12,000 covers a year are needed to close the rear of a servo motor over its encoder, against dust and half an hour under 1 m of water (IP67), hose water and knocks. The cover seats on a flat base with a 73.8 mm spigot 2.5 mm high and an O-ring round it, and M3 × 12 screws at (±37.3, ±31.6) mm run through it and the 4.5 mm base into threads 6.5 mm deep. Inside, measured rearwards from that seat, a 62 mm board and its plug reach to 19 mm; a signal receptacle points straight up at 20.5 mm, with a 25 × 21 mm flange, four M2.5 screws at 19 × 16 mm and a 12 mm body that goes 7 mm in, and apart from this receptacle everything stays within the motor's 90 mm square.

A closed cup with a connector face is a natural die casting, here in A380, with one slide for the receptacle's hole. Only the mouth, the bore, the pad and the holes are machined.

The bore is 74 mm, 0.1 mm a side over the spigot, since the cover needs no closer centring. The cup is 33.5 mm long, which leaves room behind the plug for its wires. Its end is 2.5 mm thick.

The flange is 5 mm thick. Notches for the screw heads leave 2 mm under them, so an M3 × 12 screw enters its thread by 12 − 2 − 4.5 = 5.5 mm, and the 3 mm heads end flush.

The receptacle sits on a flat pad 42 mm above the axis, inside the 45 mm allowed. Two ribs inside thicken the wall behind its screws, where as little as 0.6 mm would be left under the holes.

CAD program (CadQuery, mm):

```python
"""Encoder cover.

z = 0 is the seat on the base, and z runs forward, so the cup reaches back to z = -33.5; y is up from the motor's axis.
Names that end in _AT are stations along that axis from the motor's mounting face, negative to the rear.
"""

import math
import cadquery as cq

FLANGE = 90
COVER_AT = -202
END_AT = -235.5
STOCK = 0.5  # on machined faces
DRAFT, CORE_DRAFT, POCKET_DRAFT = 1, 2, 5
EDGE = 0.4  # lead-in of bores and spigots
THREADS = {2.5: (0.45, 2.9), 3: (0.5, 3.4), 4: (0.7, 4.5)}
RUN_OUT = 3  # pitches drilled past the thread
POINT = 140  # of the drills
ENCODER_RING = 74  # diameter of the bore, which goes over the base's spigot
SPIGOT_H = 2.5
COVER_L = COVER_AT - END_AT
ENCODER_SIZE, ENCODER_FLAT = 89.4, 28.3
COVER_FLANGE_T, COVER_D, COVER_END_R, COVER_WALL = 5, 80, 2, 2.5
COVER_SCREW, COVER_NOTCH_R, COVER_NOTCH_FLOOR = (37.3, 31.6), 3.6, 2
SIGNAL_AT, SIGNAL_PAD, SIGNAL_HOLE_DEPTH = -222.5, 42, 8
SIGNAL_FLANGE = (25, 21)
SIGNAL_HOLES = (19, 16)
SIGNAL_BACK_D = 12
SIGNAL_TAP = 4.8


def slope(degrees):
    return math.tan(math.radians(degrees))


def corners_of(width, height):
    return [(x * width / 2, y * height / 2) for x, y in ((1, 1), (-1, 1), (-1, -1), (1, -1))]


COVER_SCREWS = corners_of(2 * COVER_SCREW[0], 2 * COVER_SCREW[1])


def turned(points):
    """Something round, from its section (radius, z)."""
    return cq.Workplane("XZ").polyline(points).close().revolve(360, (0, 0, 0), (0, 1, 0))


def tapped(size, depth):
    """A blind tapped hole that goes down from z = 0."""
    core, bottom = (size - THREADS[size][0]) / 2, depth + RUN_OUT * THREADS[size][0]
    return turned([(0, 1), (size / 2, 1), (size / 2, -depth), (core, -depth), (core, -bottom), (0, -bottom - core / slope(POINT / 2))])


def octagon(size, flat):
    half = size / 2
    return [(half, flat), (flat, half), (-flat, half), (-half, flat), (-half, -flat), (-flat, -half), (flat, -half), (half, -flat)]


def notches(radius):
    """Round-ended notches for the screw heads, each open toward its corner."""
    shift = radius * math.sqrt(0.5)
    centres = [(x + math.copysign(shift, x), y + math.copysign(shift, y)) for x, y in COVER_SCREWS]
    return (
        cq.Workplane("XY", origin=(0, 0, -COVER_NOTCH_FLOOR))
        .pushPoints(centres[0::2])
        .slot2D(4 * radius, 2 * radius, 45)
        .pushPoints(centres[1::2])
        .slot2D(4 * radius, 2 * radius, 135)
        .extrude(COVER_NOTCH_FLOOR - COVER_FLANGE_T, taper=-POCKET_DRAFT)
    )


SIGNAL_PLANE = cq.Plane(origin=(0, SIGNAL_PAD, SIGNAL_AT - COVER_AT), xDir=(1, 0, 0), normal=(0, 1, 0))

bore = ENCODER_RING / 2
cast_bore = bore - STOCK
root, end = COVER_D / 2, COVER_D / 2 - (COVER_L - COVER_FLANGE_T) * slope(CORE_DRAFT)
pad_l = COVER_AT - SIGNAL_AT + SIGNAL_FLANGE[1] / 2
pad_h = SIGNAL_PAD + STOCK + 0.3

flange = (
    cq.Workplane("XY", origin=(0, 0, STOCK))
    .polyline(octagon(ENCODER_SIZE, ENCODER_FLAT))
    .close()
    .extrude(-COVER_FLANGE_T - STOCK, taper=CORE_DRAFT)
)
cup = (
    turned([(0, -COVER_FLANGE_T), (root, -COVER_FLANGE_T), (end, -COVER_L), (0, -COVER_L)])
    .faces("<Z")
    .edges()
    .fillet(COVER_END_R)
)
pad = (
    cq.Workplane("XY", origin=(0, 0, -COVER_FLANGE_T))
    .center(0, pad_h / 2)
    .rect(SIGNAL_FLANGE[0] + 1, pad_h)
    .extrude(COVER_FLANGE_T - pad_l, taper=DRAFT)
)
inside = (
    turned([(0, STOCK), (cast_bore, STOCK), (cast_bore - 0.9, COVER_WALL - COVER_L), (0, COVER_WALL - COVER_L)])
    .faces("<Z")
    .edges()
    .fillet(1.5)
)
cover = flange.union(cup).union(pad).cut(notches(COVER_NOTCH_R - 0.3)).cut(inside)

for side in (1, -1):  # ribs behind the receptacle's screws
    foot = cq.Vector(side * SIGNAL_HOLES[0] / 2, cast_bore - 0.8, COVER_WALL - COVER_L - 1)
    rib = cq.Solid.makeCone(3.2, 2.5, COVER_L - COVER_WALL - 7, foot, cq.Vector(0, 0, 1))
    cover = cover.union(cq.Workplane(obj=rib))

# seat and bore
cover = cover.cut(
    turned([(0, 1), (FLANGE, 1), (FLANGE, 0), (bore + EDGE, 0), (bore, -EDGE), (bore, -SPIGOT_H - 1), (0, -SPIGOT_H - 1)])
)
cover = cover.cut(cq.Workplane("XY").pushPoints(COVER_SCREWS).circle(THREADS[3][1] / 2).extrude(-COVER_L))

# receptacle's seat, hole and screws
cover = cover.cut(cq.Workplane(SIGNAL_PLANE).rect(FLANGE, SIGNAL_FLANGE[1] + 2).extrude(2))
cover = cover.cut(cq.Workplane(SIGNAL_PLANE).circle(SIGNAL_BACK_D / 2 + 0.25).extrude(-SIGNAL_HOLE_DEPTH))
screw_hole = tapped(2.5, SIGNAL_TAP).val()
cover = cover.cut(
    cq.Workplane(SIGNAL_PLANE)
    .pushPoints(corners_of(*SIGNAL_HOLES))
    .eachpoint(lambda loc: screw_hole.moved(loc), useLocalCoordinates=True)
)

result = cover
```
